Closing the tank of a petrol pocket lighter from below, this piece also takes the filler cap. The body offers an opening 32.2 × 11.2 mm with 1.6 mm corner radii, 1.2 mm deep, with a small ledge in each corner. The cap's axis is on the centre line, 23.1 mm from the opening's rear end; the cap has an M7 × 0.5 thread from 0.9 to 3.1 mm above its sealing face, a Ø9 flange whose key hinge reaches 2.2 mm below the sealing face, and a 6 × 9 × 0.5 mm washer to be squeezed to 0.4 mm, and none of it may stand below the case. A straight wire through the filler must reach a wick passage 7 mm further forward, 3.5 mm to one side and 11.8 mm up, the tank holds 20 kPa, and 300 pieces are needed a year.

The joint must stay tight to petrol for decades, so the plate is nickel silver, like the body, and is silver-soldered in. It is 32.1 × 11.1 × 1.2 mm, which leaves a 0.05 mm solder gap all round, and it rests on the four corner ledges.

A plate 1.2 mm thick cannot hide the cap or hold its thread, so a boss rises into the tank. From below, a Ø9.2 recess 2.7 mm deep takes the flange. The cap's sealing face then lies 2.3 mm up, and its lowest point is 0.1 mm inside the case. The recess floor is the washer's flat seat.

Above it the boss narrows to Ø9.2 and ends at 5.4 mm, level with the end of the cap, which gives 2.7 mm of thread; the cap's own thread engages 2.2 mm of it, or four turns. That is low enough for the straight wire to pass to the wick's passage. The piece is milled from flat bar and tapped.

The model, in CadQuery:

```python
"""Base.

The origin is on the cap's axis, level with the case's underside; +X is forward, +Z up into the tank.
FILLER_X is taken from the case's rear end, which lies 0.9 mm (WALL) behind the opening's.
"""

import cadquery as cq

LENGTH = 34
THICK = 13
SOLDER_GAP = 0.05
WALL = 0.9
BASE_THICK = 1.2
BASE_R = 1.6
TANK_Y = THICK / 2 - WALL
FILLER_X = 24  # a straight wire through the filler reaches the wick's passage
FILLER_D = 7
CAP_SHANK = 3.1
SEAL_SQUEEZED = 0.4
CAP_Z = 2.3
CAP_RECESS, BOSS_FOOT, BOSS_D = 9.2, 10.8, 9.2
SEAT_Z, BOSS_HEIGHT = CAP_Z + SEAL_SQUEEZED, CAP_Z + CAP_SHANK
BOSS_STEP = SEAT_Z + WALL

base = (
    cq.Workplane("XY")
    .center(LENGTH / 2 - FILLER_X, 0)
    .rect(LENGTH - 2 * (WALL + SOLDER_GAP), 2 * (TANK_Y - SOLDER_GAP))
    .extrude(BASE_THICK)
    .edges("|Z")
    .fillet(BASE_R - SOLDER_GAP)
    .union(cq.Workplane("XY").circle(BOSS_FOOT / 2).extrude(BOSS_STEP))
    .union(cq.Workplane("XY").circle(BOSS_D / 2).extrude(BOSS_HEIGHT))
    .cut(cq.Workplane("XY").circle(CAP_RECESS / 2).extrude(SEAT_Z))
    .cut(cq.Workplane("XY").circle(FILLER_D / 2).extrude(BOSS_HEIGHT))
)

result = base
```
